Carries the magnet ring of a joint motor on its shaft, at up to 3000 rpm and 6.7 N m peak, in a robot's leg drives. Heights are from the upper face of the inner rings of the two 17 × 26 mm shaft bearings, which this piece must clamp. Above them the shaft has a straight knurl, 16.75 mm over its crests, and at 8 mm an M16 × 0.75 thread for a thin nut. The motor's ring, bore 71 mm, reaches from −6 to 10 mm. The bearings' fixed boss, 29.6 mm across, ends at 1 mm, with a 23.6 mm opening in its top. An encoder ring, 48 mm bore and 58 mm outside, has its seat at 11 mm, under a circuit board at 16.5 mm. Through 25:1 gearing, the rotor's inertia is felt 625 times at the joint. The yearly number is 2,400.

Inertia matters most, so this is a thin cup of 7075, turned all over. It opens downward over the bearing boss, which puts the upper of the two 5 mm bearings inside the rotor's length; the lower one reaches 4 mm out below it.

The rim is 1.8 mm thick under the magnet ring, and 1.3 mm towards its open end; the ring is bonded on against a 1 mm flange. The web is 2.5 mm thick near the shaft and clears the boss by 4.5 mm. Further out it thickens to 5.5 mm and forms the encoder's seat, with a low spigot to centre that ring.

In the middle a 19 mm neck reaches down through the boss's opening, so that the nut presses hub and inner bearing rings together without touching anything fixed. Its wall is only 1.25 mm. Even if it carried the whole 6.7 N m, the shear would be about 12 MPa. The bore is a plain 16.5 mm, and the shaft's knurl bites into it over 7 mm.

The model, in CadQuery:

```python
"""Large rotor hub. z = 0 is the drive's mounting face; the upper face of the bearings' inner rings, from which the brief counts, is at z = 38."""

import math
import cadquery as cq

PLAY = 0.04
BOND = 0.06


class Drive:
    """One size of joint drive. Its mounting face is z = 0, the output stands toward -z and the cover lies at +z."""

    def __init__(self, od, motor, ring, stages, bearing, journal, rotor_magnet, lip):
        self.od = od
        self.motor = motor  # stator diameter, stack, end winding, stator bore, rotor bore
        self.ring = ring  # ring gear's diameter
        self.stages = stages  # from the output inward: ratio, planets, width
        self.bearing = bearing  # crossed rollers: bore, outside, width
        self.journal = journal  # rotor bearings: bore, outside, width
        self.rotor_magnet = rotor_magnet  # bore, outside, height; a pole for each of the motor's
        self.lip = lip

    small = property(lambda d: d.od < 100)
    gears = property(lambda d: max(CARRIER_ROOM, d.web + 0.3) + sum(stage[2] + CARRIER_ROOM for stage in d.stages))
    z_gears = property(lambda d: d.lip + d.bearing[2])
    z_split = property(lambda d: d.z_gears + d.gears + 1.5)
    z_floor = property(lambda d: d.z_split + 1.5)
    z_stack = property(lambda d: d.z_floor + 1 + d.motor[2])
    z_rotor = property(lambda d: d.z_stack + d.motor[1] + MAGNET_OVER)
    z_nut = property(lambda d: d.z_rotor - 2)
    z_journal = property(lambda d: d.z_nut - HUB_SEAT)
    web = property(lambda d: 2 if d.ring > 60 else 1)  # of the ring gear, which clamps the output bearing


LARGE = Drive(od=120, motor=(108, 12, 5.5, 84, 71), ring=108, stages=((5, 3, 5.4), (5, 3, 2.9)),
              bearing=(70, 86, 8), journal=(17, 26, 5), rotor_magnet=(48, 58, 3), lip=2.5)
CARRIER_ROOM = 1.7
HUB_SEAT = 8
MAGNET_OVER = 2


def chamfered(profile):
    """The corners of a half section whose points are (radius, z) or (radius, z, chamfer)."""
    out = []
    for k, (r, z, *edge) in enumerate(profile):
        for other in (profile[k - 1], profile[(k + 1) % len(profile)]) if edge else ():
            share = edge[0] / math.dist((r, z), other[:2])
            out.append((r + (other[0] - r) * share, z + (other[1] - z) * share))
        out += [] if edge else [(r, z)]
    return out


def hub_pocket(d):
    """Inner and outer radius, and floor."""
    return d.journal[0] / 2 + 1, (d.motor[4] - PLAY) / 2 - 1.8, d.z_journal + 2 if d.small else d.z_nut - 2.5


def rotor_hub_profile(d):
    """The nut draws its neck onto the inner rings of the rotor bearings, and those onto the sun shaft's shoulder."""
    shaft, (neck, wall, web), seat, z = (d.journal[0] - 0.5) / 2, hub_pocket(d), (d.motor[4] - PLAY) / 2, d.z_rotor
    front, spigot, rim = d.z_stack - MAGNET_OVER, (d.rotor_magnet[0] - BOND) / 2, max(seat + 1.2, d.rotor_magnet[1] / 2 - 0.5)
    recess = spigot - (3 if d.small else 1.5)
    room = [(neck, d.z_journal), (neck, web), (wall, web), (wall, d.z_journal)]
    return [(shaft, d.z_journal, 0.3), *room, (seat - 1.3, d.z_journal), (seat - 1.3, front), (seat, front, 0.4), (seat, z), (rim, z), (rim, z + 1),
            (spigot, z + 1), (spigot, z + 1.7), (recess, z + 1.7), (recess, d.z_nut), (shaft, d.z_nut)]


def make_rotor_hub(d):
    return cq.Workplane("XZ").polyline(chamfered(rotor_hub_profile(d))).close().revolve(360, (0, 0, 0), (0, 1, 0))


result = make_rotor_hub(LARGE)
```
